Please draw the piece that holds a small loudspeaker against its grille in the back of a toy's head.

The speaker is 28 mm across and weighs 5.5 g. Only its rim, 2 mm wide, may be pressed; the basket behind the rim is up to 23.4 mm across and must stay open to the air. A foam ring of 1 mm before the speaker has to be squeezed to 0.7 mm so that it seals.

Two bosses, 4.6 mm across, stand 19 mm to each side of the speaker's axis, each with a pilot for a 2.3 mm thread-forming screw. Take their end faces as the datum. When the foam is squeezed as it should be, the back of the rim lies 0.6 mm deeper than that plane, in a round pocket 28.5 mm wide. The pocket's wall is 1 mm thick and ends level with the bosses. Nothing limits you on the open side. The toy gets dropped from 0.85 m. We build 200,000 a year.

The foam must end at 0.7 mm whatever the force of the screwdriver, so the clamp stops hard on the bosses, and its shape sets the squeeze. A collar stands 0.6 mm proud of the plate and just reaches the rim when the plate is down.

The collar is 27.8 mm outside, to enter the 28.5 pocket, and 24 inside. It presses the full ring of the rim, and the 23.4 basket passes through with 0.3 to spare all round.

The plate is 1.3 mm thick: a disc of 29.2 mm with an ear on each side, 6 mm wide, and a 2.5 mm hole in each for the screw. Two screws on one line through the centre share the load equally. The ring presses hardest beside the ears and least midway between them, where it can bend away; the speaker's stiff steel basket spreads the force round the foam.

It is moulded in ABS. Every face looks along the axis or stands parallel to it, so a two-plate mould without slides is enough.

CAD program (FreeCAD, mm):

```python
"""Speaker clamp."""

import FreeCAD as App
import Part
from FreeCAD import Vector

CLEAR_D = 2.5
BOSS_D = 4.6
SPEAKER_SEAT = 21
SPEAKER_LIP = 18.6
SPEAKER_SCREW_X = 19
CLAMP_T = 1.3
SEAL_SQUEEZED = 0.7
SPEAKER_D = 28
SPEAKER_RIM = 2
SPEAKER_RIM_H = 0.6


def paired(points):
    """Each point and its mirror image."""
    return [(side * p[0], *p[1:]) for p in points for side in (1, -1)]


def make_slot(length, width, height):
    """Slot along x, length between the centres of its round ends."""
    x, r = length / 2, width / 2
    edges = [
        Part.LineSegment(Vector(-x, -r, 0), Vector(x, -r, 0)).toShape(),
        Part.Arc(Vector(x, -r, 0), Vector(x + r, 0, 0), Vector(x, r, 0)).toShape(),
        Part.LineSegment(Vector(x, r, 0), Vector(-x, r, 0)).toShape(),
        Part.Arc(Vector(-x, r, 0), Vector(-x - r, 0, 0), Vector(-x, -r, 0)).toShape(),
    ]
    return Part.Face(Part.Wire(edges)).extrude(Vector(0, 0, height))


def make_speaker_clamp():
    """Presses on the rim of the speaker. The clamp's open side lies on z = 0, the end faces of the bosses on z = CLAMP_T, and the collar points to +z."""
    height = SPEAKER_SEAT - SEAL_SQUEEZED - SPEAKER_RIM_H - 0.5 - SPEAKER_LIP + CLAMP_T
    clamp = Part.makeCylinder(SPEAKER_D / 2 + 0.6, CLAMP_T)
    clamp = clamp.fuse(make_slot(2 * SPEAKER_SCREW_X, BOSS_D + 1.4, CLAMP_T))
    for x, y in paired([(SPEAKER_SCREW_X, 0)]):
        clamp = clamp.cut(Part.makeCylinder(CLEAR_D / 2, CLAMP_T + 2, Vector(x, y, -1)))
    clamp = clamp.fuse(Part.makeCylinder(SPEAKER_D / 2 - 0.1, height))
    clamp = clamp.cut(Part.makeCylinder(SPEAKER_D / 2 - SPEAKER_RIM, height + 2, Vector(0, 0, -1)))
    return clamp.removeSplitter()


result = make_speaker_clamp()
Part.show(result)
```
